Four of a network jack's eight contacts, 4,000,000 a year, are of this kind: each carries 1.5 A from a plug blade to a 0.7 mm board hole and must press on the blade with about 1 N. From the cable axis and the jack's face, the blade's edge comes to rest at z −0.05 to −0.3 mm around y 6.7, with the rising flank under 24 degrees; the tip slides in a 0.6 mm slot beneath a ledge at z −2.9 mm, from y 1.5 to 2.3 mm. The root is pressed from the front into a carrier slot 1.6 × 0.31 mm at z 3.0, y 15.2 to 16.7 mm, with the 1.6 mm board directly behind it, while neighbours 1.02 mm to each side have their roots at z −0.7 mm.

A spring that also conducts suggests phosphor bronze, stamped and bent in a progressive die, with gold only where the blade wipes. The strip is 0.35 mm thick and 0.45 mm wide under the plug, which leaves 0.57 mm to each neighbour.

It rises at 13 degrees to a crest whose top, when free, stands near z 0.65 mm, so the blade bends it down by 0.7 to 0.95 mm. Behind the crest it falls to about z −0.7 mm, then climbs an upright leg to the root. The leg lengthens the spring within the same depth. From y 8.8 to 13.6 mm the strip widens to 1.6 mm, where bending is greater.

The spring gives about 1.6 N/mm at the crest, so it presses with 1.1 to 1.5 N. A strip formed just to fit under the ledge, with its crest near z 0.3 mm, would be bent by 0.35 to 0.6 mm and press with only 0.6 to 1.0 N, too little on the blade that reaches least. So the bend at the foot of the leg is closed by 3 degrees more, which lifts the free crest by about 0.35 mm. The ledge then holds the tip about 0.6 mm below its free height.

Tangs of 0.07 mm bite into the carrier. A shoulder 1.0 mm wide cannot enter the 0.7 mm hole, so it sets the depth. Bends have an inside radius of 1.1 mm, about three thicknesses. The tip narrows to 0.25 mm to find its slot.

The part in OpenSCAD (millimetres):

```openscad
// High contact, drawn as it leaves the die, before the ledge in the jack bends its tip down.

$fn = 96;

LEAD = 0.25;  // length over which the tip narrows
NOSE_H = 16.1;
COMB_Z = [-2.9, -1.2];
BOARD_T = 1.6;
BOARD_Y = 16.7;
TAIL_OUT = 0.8;
BOARD_BACK = BOARD_Y + BOARD_T;
STRIP_T = 0.35;
CONTACT_W = 0.45;
TOE_W = 0.25;
BEND_R = 1.1;
TAPER_Y = [8.8, 13.6];  // behind the plug the strip widens, which evens out the stress
ROOT_W = 1.6;
KNEE = [3.7, -0.7];  // IEC 60603-7: the ramp stands under 24 degrees when mated
RISE = 16;
RAMP_L = 2.8;
HIGH = [3.0, 13.6, -0.8, 30];
SHIN = 80;
TOE_Y = [1.7, 2.3];
PRELOAD = 3;  // degrees by which the foot of the leg is closed further, so that the tip presses up under the ledge
CARRIER_Y = 15.2;
TANG = 0.07;
TANG_BACK = 0.6;
SHOULDER_W = 1.0;

function reversed(points) = [for (i = [len(points) - 1 : -1 : 0]) points[i]];

// A closed outline from its right half.
function mirrored(half) = concat(half, [for (p = reversed(half)) [-p[0], p[1]]]);

// The corners of the strip's middle line, from tail to tip. Both kinds share the ramp and the crest that the plug meets.
function contact_line(row, leg, run, fall) =
    let (
        ramp = RAMP_L + (BEND_R + STRIP_T / 2) * tan((RISE + fall) / 2),
        y = KNEE[0] + ramp * cos(RISE),
        z = KNEE[1] + ramp * sin(RISE),
        toe = COMB_Z[0] - STRIP_T / 2,
        heel = KNEE[0] - (KNEE[1] - toe) / tan(SHIN)
    )
    [
        [BOARD_BACK + TAIL_OUT, row],
        [leg, row],
        [leg, run],
        [y + (z - run) / tan(fall), run],
        [y, z],
        KNEE,
        [heel, toe],
        [TOE_Y[0], toe]
    ];

// The seated middle line as it leaves the die: all in front of the leg's foot is turned up by the preload.
function preloaded(line) =
    let (foot = line[2], c = cos(PRELOAD), s = sin(PRELOAD))
    [
        for (i = [0 : len(line) - 1])
            let (d = line[i] - foot)
            i < 3 ? line[i] : foot + [d[0] * c + d[1] * s, d[1] * c - d[0] * s]
    ];

// One edge of the strip seen from above, from tail to tip: shoulder, tang, taper, pointed toe.
function contact_edge(tip) =
    let (narrow = CONTACT_W / 2, wide = ROOT_W / 2, tang = CARRIER_Y + TANG_BACK)
    [
        [narrow, BOARD_BACK + TAIL_OUT],
        [narrow, BOARD_Y],
        [SHOULDER_W / 2, BOARD_Y],
        [wide + TANG, tang],
        [wide, tang],
        [wide, TAPER_Y[1]],
        [narrow, TAPER_Y[0]],
        [narrow, tip + LEAD],
        [TOE_W / 2, tip]
    ];

function unit(v) = v / norm(v);
function left_of(way) = [-way[1], way[0]];

// The arc on the left face of the strip where its middle line bends at a corner.
function bend(before, corner, after) =
    let (
        radius = BEND_R + STRIP_T / 2,
        way = unit(corner - before),
        next = unit(after - corner),
        turn = atan2(cross(way, next), way * next),
        reach = radius * tan(abs(turn) / 2),
        centre = corner - way * reach + left_of(way) * sign(turn) * radius,
        heading = atan2(way[1], way[0]),
        steps = ceil(abs(turn) * $fn / 360)
    )
    [
        for (i = [0 : steps])
            let (a = heading + turn * i / steps)
            centre + [-sin(a), cos(a)] * (STRIP_T / 2 - sign(turn) * radius)
    ];

// The left face of the strip along its middle line.
function strip_side(line) =
    let (
        n = len(line),
        first = left_of(unit(line[1] - line[0])) * STRIP_T / 2,
        last = left_of(unit(line[n - 1] - line[n - 2])) * STRIP_T / 2
    )
    concat(
        [line[0] + first],
        [for (i = [1 : n - 2]) each bend(line[i - 1], line[i], line[i + 1])],
        [line[n - 1] + last]
    );

// The strip seen from the side: down the left of its middle line and back up the right, with round bends.
module strip_profile(line) {
    polygon(concat(strip_side(line), strip_side(reversed(line))));
}

kind = HIGH;

line = preloaded(contact_line(kind[0], kind[1], kind[2], kind[3]));

module strip() {
    rotate([90, 0, 90])
        linear_extrude(height = 2 * ROOT_W, center = true)
            strip_profile(line);
}

module outline() {
    linear_extrude(height = 2 * NOSE_H, center = true)
        polygon(mirrored(contact_edge(line[len(line) - 1][0])));
}

intersection() {
    strip();
    outline();
}
```
